The rear end of a hollow motor shaft needs one part that clamps the shaft's bearings and carries the motor's encoder ring. Datum: the shim that it presses on, 25.1 to 27 across; mm, rearward.

- Shaft: 24.99 across up to 2.1, then M24 × 0.5 from 3.3 to 6.4.
- Clamping force 3.1 to 4.5 kN as the temperature changes, from 15 N m of tightening, reached from behind only.
- Magnet ring 20 × 34 × 1.5, its back at 6.8, true to the shaft; it is read by a chip at 8.7.
- Fixed bores round it: a spring's 28.8 up to 1.3, 29 up to 2.8, 31 up to 3.3, then 49.
- Turns at 3,030 rpm, in dry air.
- The choice of shim sets the ring's height, so this part needs no adjustment.
- 1,500 a year.

A separate nut and ring carrier would take more length and add a fit, so the nut itself carries the ring. A thread doesn't centre well, so a 25.02 mm bore ahead of it runs on the plain shaft. That bore, the neck and the thread are turned in one chucking.

The neck is 27.6 mm across and clears the spring's 28.8 mm bore by 0.6 mm. On the shim it presses, inside its chamfer, with at most 4,500 N/65 mm² = 69 MPa, easy for 6061-T6.

Behind it a 43 mm disc, 2.2 mm thick, has a 34.04 mm recess, 0.9 mm deep, in which the magnet ring is bonded. The ring stands out of it to 0.4 mm from the chip.

The disc is wider than the ring to make room for two 2.5 mm holes on a 38.5 mm circle. A face spanner there puts 15 N m/38.5 mm = 390 N on each.

The model, in FreeCAD:

```python
"""Motor encoder hub. Also the shaft's nut: it clamps both inner rings and the rotor hub.

z runs rearward; the brief's datum, the shim's rear face, lies at z = 41.7.
"""

import math

import FreeCAD as App
import Part
from FreeCAD import Vector

SLIDE = 0.02
PLAY = 0.04
EDGE = 0.2
QUARTERS = (0, 90, 180, 270)
JOURNAL_D = 25
BEARING_W = 4
REAR_BEARING_Z = 37.5
STUB_D = 24
STUB_Z = 43.8
RELIEF_W = 1.2
TRACK_D = 34
MOTOR_TRACK_Z = 48.5
SHIM_T = 0.2
MOTOR_HUB_NECK, MOTOR_HUB_D, MOTOR_HUB_Z, MOTOR_HUB_END = 27.6, 43, 47.2, 49.4
SPANNER_CIRCLE, SPANNER_HOLE_D = 38.5, 2.5  # for a face spanner
SPRING_Z = REAR_BEARING_Z + BEARING_W
MOTOR_HUB_FRONT, MOTOR_HUB_THREAD_Z = SPRING_Z + SHIM_T, STUB_Z + RELIEF_W / 2
MOTOR_HUB_OUTSIDE = [(MOTOR_HUB_NECK, MOTOR_HUB_FRONT, EDGE), (MOTOR_HUB_NECK, MOTOR_HUB_Z), (MOTOR_HUB_D, MOTOR_HUB_Z, EDGE),
                     (MOTOR_HUB_D, MOTOR_HUB_END, EDGE)]
MOTOR_HUB_INSIDE = [(JOURNAL_D + SLIDE, MOTOR_HUB_FRONT, EDGE), (JOURNAL_D + SLIDE, MOTOR_HUB_THREAD_Z), (STUB_D, MOTOR_HUB_THREAD_Z),
                    (STUB_D, MOTOR_TRACK_Z), (TRACK_D + PLAY, MOTOR_TRACK_Z), (TRACK_D + PLAY, MOTOR_HUB_END, EDGE)]


def polar(r, angle):
    return r * math.cos(math.radians(angle)), r * math.sin(math.radians(angle))


def on_circle(d, angles):
    return [polar(d / 2, a) for a in angles]


def chamfered(corners):
    """A closed half section as points in the XZ plane, with its chamfers cut."""
    points, result = [Vector(c[0] / 2, 0, c[1]) for c in corners], []
    for k, corner in enumerate(corners):
        here = points[k]
        if len(corner) == 2:
            result.append(here)
            continue
        for other in (points[k - 1], points[(k + 1) % len(points)]):
            share = corner[2] / here.distanceToPoint(other)
            result.append(here + (other - here) * share)
    return result


def half_section(outside, inside=()):
    points = chamfered([*outside, *reversed(inside)])
    return Part.Face(Part.makePolygon(points + points[:1]))


def holes(places, d, z0, z1):
    """Cutters for holes from the face at z0 to z1."""
    return [Part.makeCylinder(d / 2, abs(z1 - z0), Vector(x, y, z0), Vector(0, 0, z1 - z0)) for x, y in places]


SPANNER_HOLES = on_circle(SPANNER_CIRCLE, QUARTERS[::2])

part = half_section(MOTOR_HUB_OUTSIDE, MOTOR_HUB_INSIDE).revolve(Vector(0, 0, 0), Vector(0, 0, 1), 360)
part = part.cut(holes(SPANNER_HOLES, SPANNER_HOLE_D, MOTOR_HUB_END, MOTOR_HUB_Z))

result = part
Part.show(result)
```
